Two 100 W servos in a robot's forearm each need a driving pulley, and I want one design for both: 800 pieces a year.

Each motor has an 8 mm shaft, 25 mm long from the flange face. From 6 mm outward it has a flat, 3.5 mm from the axis. The motor's mounting plate fills the first 4 mm. Both belts are 3 mm pitch with rounded teeth (3GT), 6 mm wide. Measured from the flange face, one runs from 16.25 to 22.25 mm, the other from 7.25 to 13.25 mm. The driven pulleys have 26 and 28 teeth, and the drives want reductions of 1.625 and 1.75.

Torque peaks at 0.8 N·m, speed is about 4,900 rpm, and the direction reverses all the time. The belt rooms are closed and dry.

26 / 1.625 and 28 / 1.75 both give 16 teeth. The two belt positions are served by turning the pulley round: on one motor the hub faces the flange, on the other the teeth do.

It is turned from 6061, and the teeth are milled. The toothed part is 7.5 mm long for the 6 mm belt and 14.5 mm over the tips. At the pitch radius of 7.64 mm, 0.8 N·m pulls 105 N on the belt.

The hub is 18 mm across and 8 mm long. Being larger than the teeth, it also stops the belt on that side. Its 5 mm wall gives two M3 set screws a decent thread. They stand a quarter turn apart: one bears on the shaft's flat and carries the reversing torque, the other takes up the play.

The part in FreeCAD (millimetres):

```python
"""Small pulley. z = 0 is the step between hub and teeth, with the teeth toward +Z; it lies 15.5 mm from the flange face where the hub faces the motor, and 14 mm where the teeth do."""

import math
import FreeCAD as App
import Part
from FreeCAD import Vector


class ToothForm:
    """A toothed belt and its pulleys' grooves: the pitch line above the tooth tips, the groove's depth, and the radii of root and tip."""

    pitch_line = 0.38
    depth = 1.17
    root = 0.9
    tip = 0.3


def on_arc(arc, share):
    u, v, r, start, sweep = arc
    return u + r * math.cos(start + sweep * share), v + r * math.sin(start + sweep * share)


def set_screw_threads(radius, z, d, depth):
    """Two threads in a hub, a quarter turn apart; the first is over the shaft's flat."""
    deep = depth + 0.5
    return [Part.makeCylinder(d / 2, deep + 0.3, side * (radius - deep) + Vector(0, 0, z), side) for side in (Vector(1, 0, 0), Vector(0, 1, 0))]


LEAD_IN = 0.5
FLANK_FLARE = 10
J5_TEETH = (16, 26)
SHAFT = 8


def tip(teeth, pitch):
    """The radius over a belt pulley's teeth."""
    return round(teeth * pitch / math.tau - ToothForm.pitch_line, 2)


def groove_form(teeth, pitch, floor, end):
    """A pulley's groove along X: the circle of its root, and that of the tooth tip on its +Y side; a straight, flared flank joins them."""
    form = ToothForm
    root = max(form.root, abs(end - floor) / 10)  # at least a tenth of the groove's length, for the end mill that reaches; here the form's own 0.9 is enough
    centre, flare = tip(teeth, pitch) - form.depth + form.root, math.radians(FLANK_FLARE)
    across = centre * math.sin(flare) - root - form.tip
    run = math.sqrt((tip(teeth, pitch) - form.tip + 0.01) ** 2 - across**2)
    return (centre, 0, root), (run * math.cos(flare) + across * math.sin(flare), run * math.sin(flare) - across * math.cos(flare), form.tip)


def groove_side(row):
    """The +Y side of a groove: the root's middle, the flank's two ends, and the middle and the end of the tip's round."""
    (centre, _, root), (u, v, r) = groove_form(*row)
    flank, crest = math.radians(FLANK_FLARE - 90), math.atan2(v, u)
    return [on_arc((centre, 0, -root, 0, flank), share) for share in (0, 1)] + [on_arc((u, v, r, flank, crest - flank), share) for share in (0, 0.5, 1)]


def belt_grooves(row):
    """The solids that the grooves for a belt's teeth take away."""
    teeth, _, floor, end = row
    bottom, *left = [Vector(u, v, floor) for u, v in groove_side(row)]
    right = [Vector(p.x, -p.y, floor) for p in left]
    clear = Vector(left[-1].x + 1, 0, floor)
    edges = [
        Part.Arc(right[0], bottom, left[0]).toShape(),
        Part.makeLine(left[0], left[1]),
        Part.Arc(left[1], left[2], left[3]).toShape(),
        Part.makeLine(left[3], clear),
        Part.makeLine(clear, right[3]),
        Part.Arc(right[3], right[2], right[1]).toShape(),
        Part.makeLine(right[1], right[0]),
    ]
    groove = Part.Face(Part.Wire(edges)).extrude(Vector(0, 0, end - floor))
    return [groove.rotated(Vector(0, 0, 0), Vector(0, 0, 1), 360 / teeth * k) for k in range(teeth)]


SMALL_PULLEY = [
    (SHAFT / 2 + LEAD_IN, -8),
    (9 - LEAD_IN, -8),
    (9, -8 + LEAD_IN),
    (9, -LEAD_IN),
    (9 - LEAD_IN, 0),
    (tip(J5_TEETH[0], 3), 0),
    (tip(J5_TEETH[0], 3), 7.5),
    (SHAFT / 2 + LEAD_IN, 7.5),
    (SHAFT / 2, 7.5 - LEAD_IN),
    (SHAFT / 2, -8 + LEAD_IN),
]
SMALL_PULLEY_TEETH = (J5_TEETH[0], 3, 0, 7.5)
SMALL_PULLEY_THREADS = set_screw_threads(9, -4, 3, 5.5)


def half_section(points):
    """The face that a round piece is revolved from."""
    return Part.Face(Part.makePolygon([Vector(r, 0, z) for r, z in points + points[:1]]))


piece = half_section(SMALL_PULLEY).revolve(Vector(0, 0, 0), Vector(0, 0, 1), 360)
piece = piece.cut(SMALL_PULLEY_THREADS)
piece = piece.cut(belt_grooves(SMALL_PULLEY_TEETH))

result = piece.removeSplitter()
Part.show(result)
```
